Two of these parts in every joint of a robot carry 3.3 W between them from the power transistors of a round circuit board, 63 mm across, to a metal brake plate 14 mm below it, and 4,200 are needed a year. With the plate and the joint's axis as datum, a brake body of 50 mm stands in the middle, an upright plug 11.5 mm wide and 5 mm thick stands at 180° with its middle 27.8 mm out, and hexagon posts 4.5 mm across flats stand at 120° and 240°, 28.5 mm out; the parts go between plug and posts, glued to the plate with heat-conducting epoxy, under a soft insulating pad that is 1.2 mm thick when squeezed. In the larger joints a screw head 4.5 mm across also stands up from the plate at 150°, 33.5 mm out.

The free space is a short piece of ring, the same at every height. A profile of that section, sawn to length and tumbled, gives the block without machining, which suits 4,200 a year. 6063-T6 extrudes well and conducts about 200 W/mK.

The section runs from 25.2 to 31 mm radius, just outside the brake body and just inside the board's edge; the screw head is 0.25 mm away. It spans 39°, which leaves about 0.8 mm to the post and about 0.65 mm to the plug. The corners are rounded by 0.5 mm.

The length is 14 − 1.2 = 12.8 mm, so that the board squeezes the pad to its thickness.

The section is about 111 mm². The block then resists with 0.6 K/W, the pad, at 5 W/mK, with 2.2, and the epoxy, if 0.05 mm thick at 1 W/mK, with 0.45. Half the heat, 1.65 W, makes a step of about 5.3 K, most of it in the pad, so a better metal would gain little.

The part in build123d (millimetres):

```python
"""Heat block. A sawn profile that leads the board's heat into the brake's plate; the gap pad on it has the same outline.

Drawn about +x, with z = 0 on the plate; in the joint it is turned about the axis to each of the two angles below.
"""

import math
from types import SimpleNamespace as Sizes
from build123d import *

BRAKE_BODY = 50
POST_L = 14
HEAT_BLOCK = Sizes(bore=BRAKE_BODY + 0.4, d=62, span=39, angles=(146.25, 213.75), edge=0.5)  # under the half bridges, between the motor's plug and the standoffs
PAD_GAP = 1.2


def polar(r, angle):
    return r * math.cos(math.radians(angle)), r * math.sin(math.radians(angle))


def heat_sketch():
    b = HEAT_BLOCK
    with BuildSketch() as outline:
        Polygon((0, 0), polar(b.d, -b.span / 2), polar(b.d, b.span / 2), align=None)
        Circle(b.d / 2, mode=Mode.INTERSECT)
        Circle(b.bore / 2, mode=Mode.SUBTRACT)
        fillet(outline.vertices(), b.edge)
    return outline.sketch


length = POST_L - PAD_GAP

with BuildPart() as block:
    extrude(heat_sketch(), length, dir=(0, 0, 1))

result = block.part
```
